- Cools the motor-driver chip of a small battery robot car, in still air between two plates.
- Chip: upright Multiwatt 15 package, 20 mm wide, with a metal tab 1.6 mm thick. The tab's back is the mating face. Its screw hole, for M3, is on the chip's centreline, 17.5 mm above the circuit board, and the screwdriver comes from the chip's side.
- Heat: about 1.4 W driving, 3.7 W in short turns on the spot, and 7.4 W with all wheels jammed, until a fuse opens.
- Room: 30 mm wide between two nuts on the board, 29 mm high, 12 mm deep behind the tab.
- It stands on the board and is held by the chip alone.
- 40,000 a year.

The section is the same all the way up, so I extrude it in 6063, saw it to 25 mm, tap one hole and anodise it black.

Six fins, 6.6 long and 1.2 thick, stand on a 2.4 base 23.6 wide. Two wings reach 7 forward past the chip's sides with 0.6 clearance each. They add surface and keep the sink from turning on its single screw.

That gives about 36 cm² of surface. At 10 W/m²K, 1.4 W warms it by some 40 K, to be tested. It can't carry 3.7 or 7.4 W for long. Its 8.6 g take up about 7.8 J/K, so a jam heats it by roughly 1 K a second, which gives the fuse time to act.

A 2.4 base would hold fewer than five turns of M3. Between the middle fins it is therefore 4.5 thick, and an M3 x 6 through the tab enters 4.4.

CAD program (OpenSCAD, mm):

```openscad
// Heat sink.

$fn = 96;

bridge_hole_z = 17.5;
sink_w = 23.6;
sink_h = 25;
sink_base = 2.4;
sink_land = 4.5;  // the base is this thick between the middle fins, for the screw
sink_fins = 6;
sink_fin_l = 6.6;
sink_fin_t = 1.2;
sink_wing = 7;
screw_r = 1.5;  // M3

fin_pitch = (sink_w - sink_fin_t) / (sink_fins - 1);
eps = 0.01;

// The extruded section; y = 0 is the face for the chip, the fins point to +y.
module sink_outline() {
    translate([-sink_w / 2, 0])
        square([sink_w, sink_base]);

    translate([-fin_pitch / 2, 0])
        square([fin_pitch, sink_land]);

    for (k = [0 : sink_fins - 1])
        translate([k * fin_pitch - sink_w / 2, 0])
            square([sink_fin_t, sink_base + sink_fin_l]);

    // wings, in line with the outer fins
    for (x = [-sink_w / 2, sink_w / 2 - sink_fin_t])
        translate([x, -sink_wing])
            square([sink_fin_t, sink_wing + sink_base]);
}

difference() {
    linear_extrude(height = sink_h)
        sink_outline();

    translate([0, -eps, bridge_hole_z])
        rotate([-90, 0, 0])
            cylinder(r = screw_r, h = sink_land + 2 * eps);
}
```
